Design the small half of a compound gear for a servo. It turns on a fixed 1.49 mm pin, carries a brass wheel and drives the next one. Take heights from the bush face on which it runs.

The brass wheel it carries has a 2.8 mm bore and sits between 0.1 and 0.9 mm; the joint must pass 18 mN m. The driven wheel has 39 teeth of module 0.3, 20 degrees, profile shift -0.45, cut 0.03 mm thin. It lies between 1.4 and 2.6 mm, 7.2 mm from the pin, and turns at 1 to 4.33.

Another gear starts at 3.1 mm on the same pin. A large wheel also passes: its tips come within 1.84 mm of the pin's axis, from 2.95 mm upward. The parts are greased, and assembly is by bench press. Quantity: 30,000 a year.

Nine teeth give the ratio, and a profile shift of +0.45 matches the driven wheel. The tooth roots are then only 2.22 mm across. Round the pin that leaves a wall of 0.35 mm, so the pinion is alloy steel, turned from bar that is already hardened and tempered, then reamed and hobbed.

The wheel needs a drive without a key. Over the lowest 0.85 mm the teeth are turned down to stubs 2.85 mm across. Pressed into the 2.8 mm bore, they bite into the brass like a knurl. Pressing closes such a thin wall inward, so the bore is reamed to 1.52 mm to stay free on the pin.

The length is 3.0 mm, which leaves 0.1 mm of float below the next gear. With the pinion resting on the bush, its end reaches 0.05 mm past the underside of the large wheel, whose tips pass only 0.07 mm outside its own. A 0.3 mm chamfer on that end keeps them apart.

The part in CadQuery (millimetres):

```python
"""First pinion. z = 0 is its lower end, which stands 0.05 above the bush face in mid-float."""

import math
import cadquery as cq

MODULE, COUNT, ANGLE, SHIFT, TRIM = 0.3, 9, 20, 0.45, 0.05

HIGH_SEAM = 20
DECK_Z = HIGH_SEAM
END_PLAY = 0.05
PINION_1_BORE = 1.52  # reamed wide: a pinion closes in when it is pressed into its wheel, the thin-walled first one most
PINION_1_NOSE = 0.3  # this chamfer keeps its tips clear of the output wheel's when it floats up
GEAR_GAP = 0.5  # between gears that pass over each other; 0.25 of it is left when they float toward each other
BUSH_PROUD = 0.2
EDGE = 0.1  # chamfer on gear blanks
SEAT_PRESS = 0.05  # a pinion's teeth are turned down to stubs, which bite into the wheel like a knurl
WHEEL_1_WIDTH, WHEEL_1_BORE = 0.8, 2.8
WHEEL_2_WIDTH = 1.2
GEAR_1_Z = DECK_Z + BUSH_PROUD + END_PLAY
WHEEL_1_Z = GEAR_1_Z + END_PLAY
WHEEL_2_Z = WHEEL_1_Z + WHEEL_1_WIDTH + GEAR_GAP
GEAR_3_Z = WHEEL_2_Z + WHEEL_2_WIDTH + GEAR_GAP

length = GEAR_3_Z - END_PLAY - GEAR_1_Z
seat_l = WHEEL_1_WIDTH + END_PLAY
seat_r = (WHEEL_1_BORE + SEAT_PRESS) / 2
tip_r = MODULE * (COUNT + 2 + 2 * (SHIFT - TRIM)) / 2
bore_r = PINION_1_BORE / 2


def toothed_outline():
    """The outline of an involute gear with a tooth on +x."""
    m, n, pressure = MODULE, COUNT, math.radians(ANGLE)
    pitch_r = m * n / 2
    base_r, root_r, out_r = pitch_r * math.cos(pressure), pitch_r + m * (SHIFT - 1.25), tip_r + m / 40
    thickness = m * (math.pi / 2 + 2 * SHIFT * math.tan(pressure))

    def flank(r, side, gap):
        roll = math.acos(min(base_r / r, 1))
        half_tooth = thickness / (2 * pitch_r) + (math.tan(pressure) - pressure) - (math.tan(roll) - roll)
        angle = (2 * gap + 1) * math.pi / n + side * (math.pi / n - half_tooth)
        return r * math.cos(angle), r * math.sin(angle)

    radii = [base_r + (out_r - base_r) * (k / 5) ** 1.5 for k in range(6)]
    outline = cq.Workplane("XY").moveTo(*flank(out_r, -1, 0))
    for gap in range(n):
        if gap > 0:
            outline = outline.lineTo(*flank(out_r, -1, gap))
        middle = (2 * gap + 1) * math.pi / n
        outline = (
            outline.spline([flank(r, -1, gap) for r in radii[-2::-1]], includeCurrent=True)
            .lineTo(*flank(root_r, -1, gap))
            .threePointArc((root_r * math.cos(middle), root_r * math.sin(middle)), flank(root_r, 1, gap))
            .lineTo(*flank(base_r, 1, gap))
            .spline([flank(r, 1, gap) for r in radii[1:]], includeCurrent=True)
        )
    return outline.close()


# (radius, z) points; the bore has a lead-in at the top
blank = (
    cq.Workplane("XZ")
    .polyline([
        (seat_r - EDGE, 0),
        (seat_r, 2 * EDGE),
        (seat_r, seat_l),
        (tip_r, seat_l),
        (tip_r, length - PINION_1_NOSE),
        (tip_r - PINION_1_NOSE, length),
        (bore_r + EDGE, length),
        (bore_r, length - EDGE),
        (bore_r, 0),
    ])
    .close()
    .revolve(360, (0, 0), (0, 1))
)

result = blank.intersect(toothed_outline().extrude(length), clean=False)
```
